The left half of a robot cart's cabinet wall, which is put on from the side; a mirrored half meets it at the middle of the front. Axes: x forward from the robot's base axis, y left from the middle, z up from the ground. Frame flanges back it at x = -70.5 and 598.5 and at y = 183.5, from z = 46 to 76 and from 516.5 to 544.5. M4 threads lie at z = 59 (x = 68, 268, 468) and z = 529 (x = 40, 240, 440), and at both heights at y = 96 behind and y = 60 in front. The column fills the back to y = 60. A 28 mm axle passes at x = -18, z = 127.5. The floor's underside is at z = 46, and a tabletop with 60 mm corners lies at 544.5, 5 mm proud all round. The controller inside needs air; most of it comes up through nine 10 x 170 slots in the floor and leaves by a 325 x 54 slot in the tabletop. It runs on 230 V, so the shell must be earthed, through its screws. Knocks only; 200 a year.

The flanges behind it carry the top and bottom edges. Between them the upright edges, at the front seam and beside the column, are free for 440; a hand's push bends them a few millimetres, and they spring back. For knocks a plain sheet will do: 1.5 mm DC01, laser cut flat and rolled round two corners. Their outside radius is 55, which keeps the tabletop's 5 mm overhang even all round.

The sheet runs from z = 43, which hides the floor's edge, to the tabletop. It stops 1 short of the column and 0.25 short of the middle, so the front seam is 0.5 wide. The ten screw holes are 5.5 for M4, because a welded frame doesn't hold its threads to a tenth. The axle's hole is 29; it runs into the start of the rear bend, so the shell must go on straight from the side. Seven 7 mm holes, high and low, let a little air through and keep fingers out. They add up to only 270 mm², against some 15,000 in the floor's slots, so the controller's cooling rests on those and on the tabletop's slot, which must stay open. The shell is painted, but not on the seats under the screw heads, where bare metal earths it to the frame.

The model, in CadQuery:

```python
"""Left shell."""

import cadquery as cq

WIDE = {4: 5.5, 6: 7.5}  # screw holes in panels, which take up the welded frame's tolerance
CAB_BACK, CAB_FRONT, CAB_HALF, CAB_R = -72, 600, 185, 55
CAB_LOW, CAB_TOP, SHELL_T, SHELL_GAP = 43, 544.5, 1.5, 0.25
VENT_X, VENT_Z, VENT_D = (68, 268, 468), (97, 493), 7
RIM_X, RIM_Z, SILL_Z, BACK_Y = (40, 240, 440), 529, 59, 96
FRONT_Y = 60  # screws of the front seam
SPINE_HALF = 60
AXLE_X = -18
AXLE_Z = 127.5
AXLE_D = 28


def holes(plane, origin, points, d, depth):
    """The shapes of holes through the sheet, to this depth on both sides of the plane."""
    return cq.Workplane(plane, origin=origin).pushPoints(points).circle(d / 2).extrude(depth, both=True)


back, front, side = CAB_BACK + SHELL_T, CAB_FRONT - SHELL_T, CAB_HALF - SHELL_T  # inside faces
bend_y = CAB_HALF - CAB_R
shell = (
    cq.Workplane("XY", origin=(0, 0, CAB_LOW))
    .moveTo(CAB_BACK, SPINE_HALF + 1)
    .lineTo(CAB_BACK, bend_y)
    .tangentArcPoint((CAB_BACK + CAB_R, CAB_HALF), relative=False)
    .lineTo(CAB_FRONT - CAB_R, CAB_HALF)
    .tangentArcPoint((CAB_FRONT, bend_y), relative=False)
    .lineTo(CAB_FRONT, SHELL_GAP)
    .lineTo(front, SHELL_GAP)
    .lineTo(front, bend_y)
    .tangentArcPoint((CAB_FRONT - CAB_R, side), relative=False)
    .lineTo(CAB_BACK + CAB_R, side)
    .tangentArcPoint((back, bend_y), relative=False)
    .lineTo(back, SPINE_HALF + 1)
    .close()
    .extrude(CAB_TOP - CAB_LOW)
)

side_at, back_at, front_at = (0, CAB_HALF, 0), (CAB_BACK, 0, 0), (CAB_FRONT, 0, 0)

# vents
shell = shell.cut(holes("XZ", side_at, [(x, z) for x in VENT_X for z in VENT_Z], VENT_D, 3))
shell = shell.cut(holes("YZ", back_at, [(BACK_Y, VENT_Z[1])], VENT_D, 3))

# screws at the rim and at the sill
side_screws = [(x, RIM_Z) for x in RIM_X] + [(x, SILL_Z) for x in VENT_X]
shell = shell.cut(holes("XZ", side_at, side_screws, WIDE[4], 3))
shell = shell.cut(holes("YZ", back_at, [(BACK_Y, z) for z in (RIM_Z, SILL_Z)], WIDE[4], 3))
shell = shell.cut(holes("YZ", front_at, [(FRONT_Y, z) for z in (RIM_Z, SILL_Z)], WIDE[4], 3))

# axle
shell = shell.cut(holes("XZ", side_at, [(AXLE_X, AXLE_Z)], AXLE_D + 1, 8))

result = shell
```
